The last plate of a desktop robot arm: tools go on its outer face, and three legs hold it from behind. Five are needed a year.

Customers' tools weigh up to 50 g and use four M3 screws on a 40 mm circle, which enter up to 5.5 mm, round a 20 mm opening for a lead. On the other side three knuckles sit 120° apart. Each has an eye 13 mm wide and 13 mm across, with ball bearings on a 4 mm shoulder screw and M3 lock nut. The pin points at the disc's axis and the eye's middle is 27 mm from it. All three pins must lie in one plane parallel to the tool face. The knuckles swing 45° each way and push sideways with up to 12 N. Tools will be changed often.

It is one PLA print, a disc 92 mm across and 4 mm thick with three pairs of lugs. Printed on the tool face with the lugs up, that face comes out flat and the lugs need no support.

The pins lie 9 mm behind the disc, which gives the 13 mm eyes 2.5 mm of clearance. Each lug is 3.5 mm thick and spreads to 20 mm at its foot, so 12 N sideways hardly loads it. Cones inside the lugs touch only the bearings' inner rings and leave 0.2 mm of end play. The pin holes are reamed through both lugs in line, and the inner lug has a pocket for the lock nut.

Frequent tool changes would wear out threads in plastic, so the four holes take M3 inserts, 4 mm long. Two of them lie over the foot of a lug; the bores run on to 6.5 mm, so that the screws don't bottom there. Near the rim are three 8 mm openings.

The model, in CadQuery:

```python
"""End disc. Its back is on z = 0, the tool face on z = 4 and the lugs hang below, so it is turned over for printing."""

import math
import cadquery as cq

LEAD_IN = 0.4  # chamfer at mouths and on the plates' edges
M3_HOLE = 3.3
M3_NUT = 5.5
INSERT_D, INSERT_L = 4, 4  # M3 heat-set insert
BEARING_BORE = 4
PIN_HOLE = BEARING_BORE + 0.02  # reamed through both cheeks in line
BOSS_H, BOSS_D = 0.7, 5.4  # cone that leads the eye in and guides its inner ring
END_PLAY = 0.2  # of an eye between its two cones
SIDE_GAP = BOSS_H + END_PLAY / 2
EYE_D = 13  # also the width of the links
RADIAL_W = EYE_D  # over the bearings of a radial pivot
LUG_T = 3.5
NUT_POCKET, NUT_GRIP = 1.6, 0.05  # the nut is pressed in, so that it stays there while its screw is entered
LUG_R, LUG_FOOT = 6, 20
CIRCLE = 27  # radius on which the eyes' middles lie
HANG = 9  # of the radial pivots under a stage's upper plate
DISC_D, DISC_T, DISC_HOLE = 92, 4, 20
OPENING_D, OPENING_R, OPENING_ANGLE = 8, 39, -22
TOOL_PCD, TOOL_DEEP = 40, 6.5  # four M3 inserts, and the room for their screws


def polar(r, angle):
    return r * math.cos(math.radians(angle)), r * math.sin(math.radians(angle))


def lug(height, thickness):
    """A tapered lug on z = 0, from x = 0 to its thickness, with its pivot along x at that height."""
    reach = math.hypot(LUG_FOOT / 2, height)
    y, z = polar(LUG_R, math.degrees(math.atan2(-height, LUG_FOOT / 2) + math.acos(LUG_R / reach)))
    return (
        cq.Workplane("YZ")
        .moveTo(-y, height + z)
        .lineTo(-LUG_FOOT / 2, 0)
        .lineTo(LUG_FOOT / 2, 0)
        .lineTo(y, height + z)
        .threePointArc((0, height + LUG_R), (-y, height + z))
        .close()
        .extrude(thickness)
    )


def lug_pair(radius, height):
    """Two lugs on z = 0 that hold a knuckle between them, at that radius; the inner one takes the nut."""
    inside = RADIAL_W / 2 + SIDE_GAP
    inner, outer = radius - inside - LUG_T, radius + inside + LUG_T
    side = lug(height, LUG_T)
    pair = side.translate((radius + inside, 0, 0)).union(side.translate((inner, 0, 0)))
    for way in (1, -1):
        boss = cq.Solid.makeCone(
            BOSS_D / 2 + BOSS_H, BOSS_D / 2, BOSS_H,
            cq.Vector(radius + way * inside, 0, height), cq.Vector(-way, 0, 0),
        )
        pair = pair.union(cq.Workplane(obj=boss))

    # nut pocket, with two corners above and below the pivot
    pocket = (
        cq.Workplane(cq.Plane(origin=(inner, 0, height), xDir=(0, 0, 1), normal=(1, 0, 0)))
        .polygon(6, (M3_NUT - NUT_GRIP) / math.cos(math.radians(30)))
        .extrude(NUT_POCKET)
    )
    # pin hole through both lugs, with a lead-in at the outer one
    pin = cq.Workplane("YZ", origin=(inner, 0, height)).circle(PIN_HOLE / 2).extrude(outer - inner)
    mouth = cq.Solid.makeCone(
        PIN_HOLE / 2 + LEAD_IN, PIN_HOLE / 2, LEAD_IN,
        cq.Vector(outer, 0, height), cq.Vector(-1, 0, 0),
    )
    return pair.cut(pocket).cut(pin).cut(cq.Workplane(obj=mouth))


def plate(d, thickness, hole):
    """A round plate on z = 0 with a hole for the cables, its edges broken."""
    return (
        cq.Workplane("XY")
        .circle(d / 2)
        .circle(hole / 2)
        .extrude(thickness)
        .edges("%CIRCLE")
        .chamfer(LEAD_IN)
    )


disc = (
    plate(DISC_D, DISC_T, DISC_HOLE)
    .faces(">Z")
    .workplane(origin=(0, 0, DISC_T))
    .polarArray(OPENING_R, OPENING_ANGLE, 360, 3)
    .hole(OPENING_D)
)

lugs = lug_pair(CIRCLE, HANG).rotate((0, 0, 0), (1, 0, 0), 180)
for angle in (0, 120, 240):
    disc = disc.union(lugs.rotate((0, 0, 0), (0, 0, 1), angle))

result = (
    disc.faces(">Z")
    .workplane(origin=(0, 0, DISC_T))
    .polarArray(TOOL_PCD / 2, 45, 360, 4)
    .cboreHole(M3_HOLE, INSERT_D, INSERT_L, TOOL_DEEP)
)
```
